A miniature outrunner needs the piece that carries its magnet ring on the shaft and lets air reach the coils. Heights are from the motor's mounting face.

The steel ring is 13.9 mm outside and 12.7 mm inside, and ends at 7.0 mm; the magnets in it end at 5.95 mm. The 1.5 mm shaft comes from below and has a 2.3 mm shoulder whose upper face is at 6.4 mm. A propeller hub, 4.8 mm across, stands on the piece at 8.6 mm.

Inside, the fixed coils reach 6.6 mm high and 5 mm from the axis, and a fixed tube 4.8 mm across ends at 6.0 mm. Torque peaks at 4.8 mN m and speed at 46,000 rpm, so weight and runout both matter. The ring must sit true to the shaft. 120,000 a year.

Runout decides the process: ring seat and shaft hole are turned in one chucking, from 6061-T6 bar. The outer cone follows in a second, and the windows are milled.

A spigot 1.05 mm deep fits the ring with 0.03 mm of play for adhesive and comes down onto the magnets. The rim above it is as wide as the ring.

The shaft hole is 1.48 mm, so the shaft presses in by 0.02 mm. To guide it over 2.2 mm, a 3.4 mm nave hangs down into the recess as far as the shaft's shoulder; a small lead-in starts the press. The recess round it clears the coils by 0.55 mm.

Six windows, three petal-shaped and three wider, open the cap to air. Between them stand six spokes 0.5 mm wide. Each carries 0.8 N mm at peak torque, about 25 MPa at its thinnest. The top rises as a cone to a 4.8 mm flat, the size of the propeller's hub.

CAD program (CadQuery, mm):

```python
"""Bell cap. z = 0 is the spigot's lower end, 5.95 above the motor's mounting face."""

import math
import cadquery as cq

MOTOR_H, SHAFT_FREE = 13.6, 5
SHAFT_D = 1.5
SHOULDER_H = 0.4
TUBE_TOP = 6
LEAD_IN = 0.1
BELL_D, RING_BORE, RING_Z, RING_H = 13.9, 12.7, 3.55, 3.45
SPIGOT_H, SPIGOT_PLAY, RECESS_D, RECESS_H = 1.05, 0.03, 11.8, 1.2
CAP_Z = RING_Z + RING_H - SPIGOT_H
CAP_H = MOTOR_H - SHAFT_FREE - CAP_Z
NAVE_D, NAVE_Z, NAVE_LEAD_IN = 3.4, TUBE_TOP + SHOULDER_H - CAP_Z, 0.15  # hangs into the recess, and guides the shaft over 2.2
CAP_RIM_H, CAP_CHAMFER = 1.55, 0.25
CAP_HUB_R, CAP_CONE_R, CAP_CONE_H = 2.4, 6.5, 1.8
SHAFT_GRIP = 0.02
PETAL_APEX, PETAL_ANGLE, PETAL_BASE, PETAL_TIP_R, PETAL_HEEL_R = 8.2, 24.5, 2, 1.2, 1.05
SPOKE_W, WINDOW_R, WINDOW_CORNER = 0.5, 5.8, 0.55


def petal(inset=0):
    """A petal of the cap along +x; inset by the spoke's width it is the petal's window."""
    slope = math.tan(math.radians(PETAL_ANGLE))
    apex, base = PETAL_APEX - inset / math.sin(math.radians(PETAL_ANGLE)), PETAL_BASE + inset
    return (
        cq.Sketch()
        .polygon([(apex, 0), (base, (apex - base) * slope), (base, -(apex - base) * slope), (apex, 0)])
        .vertices("<X").fillet(PETAL_HEEL_R - inset)
        .reset()
        .vertices(">X").fillet(PETAL_TIP_R - inset)
        .reset()
    )


def thirds(*sketches):
    """The sketches three times around the axis, as high as the cap."""
    return cq.Workplane("XY").polarArray(0, 0, 360, 3).placeSketch(*sketches).extrude(CAP_H)


def fan_window():
    """The wide window between two petals, about -x."""
    room = (
        cq.Workplane("XY")
        .circle(WINDOW_R - WINDOW_CORNER)
        .circle(CAP_HUB_R + 0.1 + WINDOW_CORNER)
        .extrude(CAP_H)
        .cut(thirds(petal(-WINDOW_CORNER)))
    )
    outline = room.faces(">Z").faces("<X").wires().translate((0, 0, -CAP_H)).val()
    return cq.Sketch().face(outline.offset2D(WINDOW_CORNER)[0])


def cap_section():
    spigot = (RING_BORE - SPIGOT_PLAY) / 2
    return [(spigot - LEAD_IN, 0), (spigot, LEAD_IN), (spigot, SPIGOT_H), (BELL_D / 2, SPIGOT_H), (BELL_D / 2, CAP_RIM_H - CAP_CHAMFER), (BELL_D / 2 - CAP_CHAMFER, CAP_RIM_H),
            (CAP_CONE_R, CAP_RIM_H), (CAP_CONE_R, CAP_CONE_H), (CAP_HUB_R, CAP_H)]


def make_bell_cap():
    bore = (SHAFT_D - SHAFT_GRIP) / 2
    cap = (
        cq.Workplane("XZ")
        .polyline([(bore, NAVE_Z + NAVE_LEAD_IN), (bore + NAVE_LEAD_IN, NAVE_Z), (NAVE_D / 2, NAVE_Z), (NAVE_D / 2, RECESS_H), (RECESS_D / 2, RECESS_H), (RECESS_D / 2, 0),
                   *cap_section(), (bore, CAP_H)])
        .close()
        .revolve(360, (0, 0), (0, 1))
    )
    cap = cap.cut(thirds(petal(SPOKE_W), fan_window()))
    # The rim is sunk between the petals, which stand proud of it.
    sink = (
        cq.Workplane("XY")
        .circle(BELL_D / 2)
        .circle(WINDOW_R - 2 * WINDOW_CORNER)
        .extrude(CAP_H)
        .cut(thirds(petal()))
        .translate((0, 0, CAP_RIM_H))
    )
    return cap.cut(sink)


result = make_bell_cap()
```
